Four spring contacts reach a removable battery through a window 12 x 4.5 mm, corners rounded by 1, in the roof of a handheld printer's battery bay. Drips that get into the bay must not pass through that window to the circuit board above. Round the window the roof has a recess 17.4 x 9.9, with 3.7 corners. The battery's flat face comes to rest 1.0 mm from the recess's floor, and 1.2 when its door bows under load. The closure should push on the battery as little as possible, stay in place when the battery is out, and last through many changes between -15 and 50 °C. One per printer, 50,000 a year.

The gap varies from 1.0 to 1.2 mm and the push must be small, which rules out solid rubber. Closed-cell foam gives way easily and does not soak up water.

At 1.5 thick it is squeezed by 0.5, or a third, in the normal gap, and still by 0.3, or a fifth, when the door bows. A 1.2 sheet would only just touch then and would leak.

The ring is 2.5 wide, 17 x 9.5 outside, which leaves 0.2 all round in the recess for placing it. Its hole matches the window, so the contacts stay free. A wider ring would seal no better and would push harder. An adhesive back holds it to the roof while the battery is out. Its outline is flat with rounded corners, so a steel-rule die cuts it from sheet.

CAD program (OpenSCAD, mm):

```openscad
// Contact seal.

$fn = 96;

contact_window = [12, 4.5];
seal_w = 2.5;
seal_t = 1.5;
latch_y = 56;
contact_at = [-25, latch_y];  // the window's middle, in the whole printer's x and y; z = 0 is the ring's face toward the battery

eps = 0.01;

module contact_outline(more = 0) {
    r = 1 + more;
    translate(contact_at)
        offset(r = r)
            square([for (size = contact_window) size + 2 * more - 2 * r], center = true);
}

module seal() {
    difference() {
        linear_extrude(seal_t)
            contact_outline(seal_w);
        translate([0, 0, -eps])
            linear_extrude(seal_t + 2 * eps)
                contact_outline();
    }
}

seal();
```
